The power electronics of a tracked robot should go into the hull as one unit and shed heat to its steel floor. Design their carrier, 150 a year.

Datum: x to the left from the centreline, y toward the tail from midway between the two crossmembers under the floor, which is 38 mm behind the hull's mid-length. Free floor: x ±150, y -165 to 230. Four M6 floor studs at x ±118, y -147 and 193, weld collars 7.5 across.

Units have 3 mm feet and M4 × 8 screws. Centres, then screws about them:
- motor driver, 2 × 50 A, the main heat source, foot 190 × 130: (0, 125), ±89, ±45
- converter: (72, 5), x ±43
- contactor: (62, -80), x ±35
- fuse: (-8, -108), y ±36
- resistor (62, -119), relay (62, -144), diode (62, -42): x ±29
- receiver: (-72, -100), x ±28
- cable bracket: screws at (11.5, 48), (24.5, 48)

The control board, centre (-66, -12), stands on press-in posts with 4.2 shanks at ±47, ±43.

The carrier must spread the driver's heat and hold threads, so I make it a flat aluminium 6061 plate, 6 mm thick. Steel would conduct far less. It stays bare, so that the units' feet touch metal.

The thickness also suits the screws. An M4 × 8 goes through a 3 mm foot and 5 mm into the plate, so it holds on more than one diameter and stops 1 mm short of the floor.

At 260 × 365 mm, from y = -159.5 to 205.5, it takes in every unit and leaves at least 12 mm of metal outside the stud centres. Left and right of the driver there is 35 mm of plate to spread the heat.

It is laser-cut, then drilled and tapped: 20 M4 threads, four 4.2 mm holes for the board's posts, and four of 8.2 mm. Those clear the studs' weld collars, so the plate lies flat on the floor.

CAD program (CadQuery, mm):

```python
"""Heat plate."""

import cadquery as cq

HEAT_PLATE, HEAT_Y, HEAT_T = (260, 365), 23, 6
HEAT_STUDS = [(x, y) for x in (-118, 118) for y in (-147, 193)]
UNITS = {  # place on the heat plate, and screw holes about it
    "Motor driver": ((0, 125), [(x, y) for x in (-89, 89) for y in (-45, 45)]),
    "Converter": ((72, 5), [(-43, 0), (43, 0)]),
    "Contactor": ((62, -80), [(-35, 0), (35, 0)]),
    "Fuse holder": ((-8, -108), [(0, -36), (0, 36)]),
    "Precharge resistor": ((62, -119), [(-29, 0), (29, 0)]),
    "Precharge relay": ((62, -144), [(-29, 0), (29, 0)]),
    "Return diode": ((62, -42), [(-29, 0), (29, 0)]),
    "Receiver": ((-72, -100), [(-28, 0), (28, 0)]),
}
BOARD_AT = (-66, -12)
BOARD_HOLES = [(x, y) for x in (-47, 47) for y in (-43, 43)]
POST_AT = (-2.5, 48)
POST_HOLES = (14, 27)
UNIT_SCREWS = [(x + u, y + v) for (x, y), holes in UNITS.values() for u, v in holes] + [(POST_AT[0] + u, POST_AT[1]) for u in POST_HOLES]
BOARD_POSTS = [(BOARD_AT[0] + u, BOARD_AT[1] + v) for u, v in BOARD_HOLES]

plate = (
    cq.Workplane("XY")
    .center(0, HEAT_Y)
    .rect(*HEAT_PLATE)
    .extrude(HEAT_T)
    .edges("|Z")
    .fillet(8)
)
for places, d in ((HEAT_STUDS, 8.2), (UNIT_SCREWS, 4), (BOARD_POSTS, 4.2)):
    plate = plate.faces(">Z").workplane(origin=(0, 0, 0)).pushPoints(places).hole(d)

result = plate
```
